- Couples a one-way wrap spring to a worm shaft, and lets go when the shaft slides 0.7 mm away.
- Datum: shaft axis at the face where the needles run; heights towards the pinion.
- Shaft: 13.9 mm neck. Its cone starts at radius 9.1 mm and height 1.7 mm, rises 35 degrees out to radius 10.7 mm, and has 64 serrations, cut by an 82 degree point held along the axis, so that each flank leans 41 degrees from the axis. It presses with 1.66 kN.
- Must pass at least 15 Nm before the serrations jump, and survive 25 Nm.
- Needle thrust bearing AXK 1528 under the datum face, in a cap whose 28.2 mm recess ends at height 0.5.
- Wrap spring: wire 2 mm deep, 16.8 mm long, pressing outward. Half of it sits in the pinion's 25.6 mm bore, which starts at height 11.8.
- Housing bore: 34.5 mm.
- Greased; 100,000 a year.

Three surfaces work hard here: the needle race, the spring's bore and the serrations. All are case-hardened 16MnCr5 on one piece turned from tube, and race, bore and mouth are ground.

The spring's bore matches the pinion's, 25.6 mm, and is 8.7 mm deep, so that each holds half the coils. Its mouth is square, to back the coil that crosses over. The wall round it is 3.7 mm, and the 33 mm outside clears the housing.

A smooth cone would slip at about 2 Nm, so the ring carries 64 matching serrations, open along the axis for the cutter. Their crests stop short of the shaft's roots, so the flanks carry the load. They are estimated to jump at 22 to 25 Nm, to be tested.

The race is stepped down to 28 mm for a height of 1.5 mm, so it enters the cap's recess and the wider rim stays 1 mm clear of the cap.

The part in CadQuery (millimetres):

```python
"""Clutch ring."""

from math import pi, radians, sqrt, tan
import cadquery as cq

NECK_D = 14
BODY_D = 21.4
CONE_X, CONE_IN, CONE_SLOPE, SERRATIONS, VEE, CREST = -45.8, 9.1, 35, 64, 82, 0.06  # the serrations jump at 22 to 25 Nm
CLUTCH_X = -47.5
PINION_X = -35.7
BEARING_D = 28
CLUTCH_D = 33
CLUTCH_STEP = 1.5
CLUTCH_WEB = 1.2
WRAP_D = 25.6
WRAP_DEEP = 8.7


def turned(profile):
    """Revolves a list of (radius, height) about the z axis."""
    return cq.Workplane("XZ").polyline(profile).close().revolve(360, (0, 0, 0), (0, 1, 0))


def steepness(slope):
    """How steeply a serration's flank rises round the cone, where its root has that slope."""
    return sqrt(tan(radians(VEE / 2)) ** -2 - slope ** 2)


def cone(r, side):
    """The height of the serrations' roots at radius r: side 1 on the shaft, -1 on the clutch ring. Crests stay CREST short of the other's roots."""
    slope = tan(radians(CONE_SLOPE))
    return (r - CONE_IN) * slope + side * pi * r / (2 * SERRATIONS) * steepness(slope)


def serration(side):
    """The vee that a pointed tool leaves along one root."""
    start, end, high = CONE_IN - 1, BODY_D / 2 + 1, 0.6
    slope = (cone(end, side) - cone(start, side)) / (end - start)
    section = (
        cq.Workplane("YZ", origin=(start, 0, cone(start, side)))
        .polyline([(0, 0), *((way * high / steepness(slope), -side * high) for way in (-1, 1))])
        .close()
    )
    return cq.Solid.extrudeLinear(section.val(), [], cq.Vector(end - start, 0, (end - start) * slope))


def wrap_bore(mouth, way):
    """The wrap spring's seat, from its mouth inward. The mouth is square, to back the coil that crosses over; a tool winds the spring in."""
    return [(WRAP_D / 2, mouth), (WRAP_D / 2, mouth + way * WRAP_DEEP)]


CLUTCH_H = PINION_X - CLUTCH_X
CLUTCH_FLOOR, CLUTCH_CONE = CLUTCH_H - WRAP_DEEP, CONE_X - CLUTCH_X
CLUTCH_OUTSIDE = [(BEARING_D / 2, 0), (BEARING_D / 2, CLUTCH_STEP), (CLUTCH_D / 2, CLUTCH_STEP), (CLUTCH_D / 2, CLUTCH_H)]
CLUTCH_INSIDE = [*wrap_bore(CLUTCH_H, -1), (BODY_D / 2 + 0.12, CLUTCH_FLOOR), (CONE_IN, CLUTCH_CONE + cone(CONE_IN, 1) - CREST), (CONE_IN, CLUTCH_WEB), (NECK_D / 2, CLUTCH_WEB), (NECK_D / 2, 0)]

ring = turned(CLUTCH_OUTSIDE + CLUTCH_INSIDE)
vee = serration(-1).translate(cq.Vector(0, 0, CLUTCH_CONE))
vees = [
    vee.rotate(cq.Vector(0, 0, 0), cq.Vector(0, 0, 1), (i + 0.5) * 360 / SERRATIONS)
    for i in range(SERRATIONS)
]

result = cq.Workplane(obj=ring.val().cut(*vees).clean())
```
